The neck joins a desk robot's nodding head to its shoulders. Heights are from the desk; x is to the right and y to the back of the body's axis.

Shoulders: an opening about 79 x 55 (x ±39.5, y -24 to 31) at height 137, rising 6° to the back. The neck closes it flush. Its floor is at 126, 2 mm thick, with 2.5 x 8 tapping screws from below at x ±31, y -11 and 18. A hole 50.6 x 16.7 in this floor, centred at y 15.5, is for the neck and its leads.

Top: the head's pivot bracket seats at 165.5. It has a pocket 20.7 x 9.7, centred at y 15.5, and M4 threads at x ±17. Screws 10 long reach them from inside the neck.

Leads for camera, lights, motor and sensor, up to 2.8 thick, pass through. The worst load is 50 N pushing back at height 282. The part is glossy, visible and part of a V-0 battery housing. 2,000 a year.

The push bends the neck most near its foot: 50 N x 139 mm = 6.9 N m. A hollow section 50 wide and 16 deep, with walls of about 2 mm, takes that with some 6 MPa, so it can be slim. PC-ABS V-0 gives toughness, gloss and the flame rating.

Neck and shoulder plate are one moulding, so no seam shows. The plate is 3 mm thick and sits 0.2 inside its opening. Four posts under it stand on the shoulder's floor and take the screws. At full push each front screw is pulled with about 120 N. A plate of 2 mm, like the walls, is too weak for that: from these screws to the neck's flared foot, 240 N x 15 mm = 3.6 N m bend a section 79 x 2 with 68 MPa, and PC-ABS yields near 55. The third millimetre, added underneath, brings 30 MPa. The neck's root goes on down through the floor and opens the way for the leads.

The top is 3 mm thick, because the M4 heads clamp it. A spigot 2 mm high round the 18 x 7 lead opening centres the bracket with 0.15 a side. The back flares toward the head, so a slide in the mould draws it.

The part in build123d (millimetres):

```python
"""Neck."""

import functools
import math
from build123d import *

WALL = 2
PLATE_Z, PLATE_SLOPE = 137, 6  # the flat of the shoulders
PLATE_T = 3  # thicker than the walls, for the pull of the front screws
PLATE = (0, 0, 39.5, -24, 3.5, 31, 3.8, 3.8, 0)
NECK_TOP, NECK_LID = 165.5, 3
NECK = ((PLATE_Z - 0.4, PLATE_SLOPE, 30.5, 1, 15, 30.3, 3.5, 3.5, 0),
        (PLATE_Z, PLATE_SLOPE, 25.6, 6.8, 15, 25.2, 4.5, 4.5, 0),
        (142, PLATE_SLOPE, 25.2, 7.2, 15, 22.7, 4.5, 4.5, 0),
        (152, 2, 24.9, 7.6, 15, 23.5, 4.5, 4.5, 0),
        (NECK_TOP, 0, 24.5, 8, 15, 25, 4.5, 4.5, 0))  # its back flares toward the head
NECK_ROOM = ((123, 0, 23.4, 8.9, 15.2, 21.8, 4.5, 4.5, 0), (NECK_TOP - NECK_LID, 0, 22.5, 10, 15.2, 21.4, 4.5, 4.5, 0))
NECK_ROOT = (0, 0, 25.3, 7.1, 15.2, 23.8, 4.5, 4.5, 0)  # it goes on through the floor of its well
ROUND = [k * math.pi / 20 for k in range(40)]
DRAFT = 1
CORNER_R = WALL / 2
BOSS = 5.4
PILOT = 2
NECK_SCREWS, WELL_Z = ((31, -11), (31, 18), (-31, -11), (-31, 18)), 126
WAY, WAY_Y = (18, 7), 15.5  # the cable way through the neck
KNUCKLE_SCREW_X, KNUCKLE_HOLE = 17, 4.5
PLATE_AT = Pos(0, 0, PLATE_Z) * Rot(PLATE_SLOPE, 0, 0)
OVER = Rot(180, 0, 0)


def tan(degrees):
    return math.tan(math.radians(degrees))


def faired(rows, u):
    """The row at u, 0 to 1, of the B-spline that the rows control."""
    degree = min(3, len(rows) - 1)
    spans = len(rows) - degree
    knots = [0] * degree + [k / spans for k in range(spans + 1)] + [1] * degree
    first = min(max(int(u * spans), 0), spans - 1)
    mix = list(rows[first:first + degree + 1])
    for level in range(1, degree + 1):
        for j in range(degree, level - 1, -1):
            share = (u - knots[first + j]) / (knots[first + j + 1 + degree - level] - knots[first + j])
            mix[j] = [a + (b - a) * share for a, b in zip(mix[j - 1], mix[j])]
    return mix[degree]


def on_row(row, turn):
    z, slope, half, front, widest, back, n_front, n_back, arch = row
    sin, cos = math.sin(turn), math.cos(turn)
    n = n_back if cos > 0 else n_front
    reach = (abs(sin) ** n + abs(cos) ** n) ** (-1 / n)
    y = widest + (back - widest if cos > 0 else widest - front) * reach * cos
    return Vector(half * reach * sin, y, z + y * tan(slope) + arch * max(-reach * cos, 0) ** 3)


def ring(points, at=Location()):
    return Wire([Edge.make_spline([(at * Pos(p)).position for p in points], periodic=True, parameters=list(range(len(points) + 1)))])


def outline(row, inset, z, seen=Location()):
    """A row's outline seen along z of the frame given, drawn in by inset and laid at height z."""
    points = []
    for turn in ROUND:
        a, p, b = [(seen * Pos(on_row(row, turn + step))).position for step in (-0.01, 0, 0.01)]
        points.append(Vector(p.X, p.Y, z) + Vector(b.Y - a.Y, a.X - b.X, 0).normalized() * inset)
    return ring(points)


def plug(row, inset, z0, z1, draft=0, seen=Location()):
    """That outline as a solid from z0 to z1, narrowing by the draft."""
    return Solid.make_loft([outline(row, inset, z0, seen), outline(row, inset + abs(z1 - z0) * tan(draft), z1, seen)], ruled=True)


@functools.cache
def skin(rows, wall=0, count=25, below=None, above=None, at=Location()):
    """The solid inside the rows, less a wall (a size, or a function of the place). It runs straight on to the heights below and above, in the frame at."""
    rings = []
    for k in range(count):
        row, before, after = [faired(rows, k / (count - 1) + step) for step in (0, -1e-4, 1e-4)]
        points = []
        for turn in ROUND:
            p = on_row(row, turn)
            normal = (on_row(after, turn) - on_row(before, turn)).cross(on_row(row, turn + 1e-3) - on_row(row, turn - 1e-3)).normalized()
            points.append(p - normal * (wall(p) if callable(wall) else wall))
        if k == 0 and below is None or k == count - 1 and above is None:  # a closed end is flat
            lift = sum(p.Z - p.Y * tan(row[1]) for p in points) / len(points)
            points = [Vector(p.X, p.Y, lift + p.Y * tan(row[1])) for p in points]
        rings.append([(at * Pos(p)).position for p in points])
    for end, height in ((0, below), (-1, above)):
        if height is not None:
            runs = [(p, p - q, (height - p.Z) / (p.Z - q.Z)) for p, q in zip(rings[end], rings[1 if end == 0 else -2])]
            n = math.ceil(min(steps for *_, steps in runs))
            more = [[p + step * (k + (steps - n) * (k / n) ** 2) for p, step, steps in runs] for k in range(1, n + 1)]
            rings = more[::-1] + rings if end == 0 else rings + more
    return Solid.make_loft([ring(points) for points in rings])


def slab(at, z0, z1, size=400):
    return Solid.make_box(size, size, z1 - z0, Plane(at * Pos(-size / 2, -size / 2, z0)))


def post(d, height, draft=DRAFT):
    """A boss or core pin that stands on z = 0 and is d across at its tip."""
    return Solid.make_cone(d / 2 + height * tan(draft), d / 2, height)


def pilot(d, depth):
    """A drafted hole that is d across at z = 0 and goes down from there."""
    return OVER * Solid.make_cone(d / 2, d / 2 - depth * tan(0.6), depth)


def eased(solid, radius, end=0):
    """The solid with the rim of its lowest (0) or highest (-1) face rounded."""
    return solid.fillet(radius, solid.faces().sort_by(Axis.Z)[end].edges())


with BuildPart() as neck:
    add(plug(PLATE, 0.15, PLATE_Z - 8, PLATE_Z + 8))
    add(slab(PLATE_AT, -PLATE_T, 0), mode=Mode.INTERSECT)
    add(skin(NECK, count=16))
    add(plug(NECK_ROOT, 0, PLATE_Z + 4, WELL_Z - WALL - 0.5, 0.7) & slab(PLATE_AT, -30, -WALL / 2))
    fillet(neck.edges(Select.NEW), CORNER_R)
    for x, y in NECK_SCREWS:
        top = PLATE_Z + y * tan(PLATE_SLOPE) - 1.4
        with Locations(Pos(x, y, WELL_Z) * OVER):
            add(Pos(0, 0, WELL_Z - top) * post(BOSS, top - WELL_Z))
            add(pilot(PILOT, top - WELL_Z - 0.4), mode=Mode.SUBTRACT)
    add(eased(skin(NECK_ROOM, count=2), CORNER_R, -1), mode=Mode.SUBTRACT)
    with BuildSketch(Plane((0, WAY_Y, NECK_TOP))):  # spigot that centres the head's pivot bracket
        RectangleRounded(WAY[0] + 2.4, WAY[1] + 2.4, 3.2)
    extrude(amount=2, taper=3)
    with BuildSketch(Plane((0, WAY_Y, NECK_TOP))):
        RectangleRounded(*WAY, 2)
        with GridLocations(2 * KNUCKLE_SCREW_X, 0, 2, 1):
            Circle(KNUCKLE_HOLE / 2)
    extrude(amount=NECK_LID + 0.5, both=True, mode=Mode.SUBTRACT)

result = neck.part
```
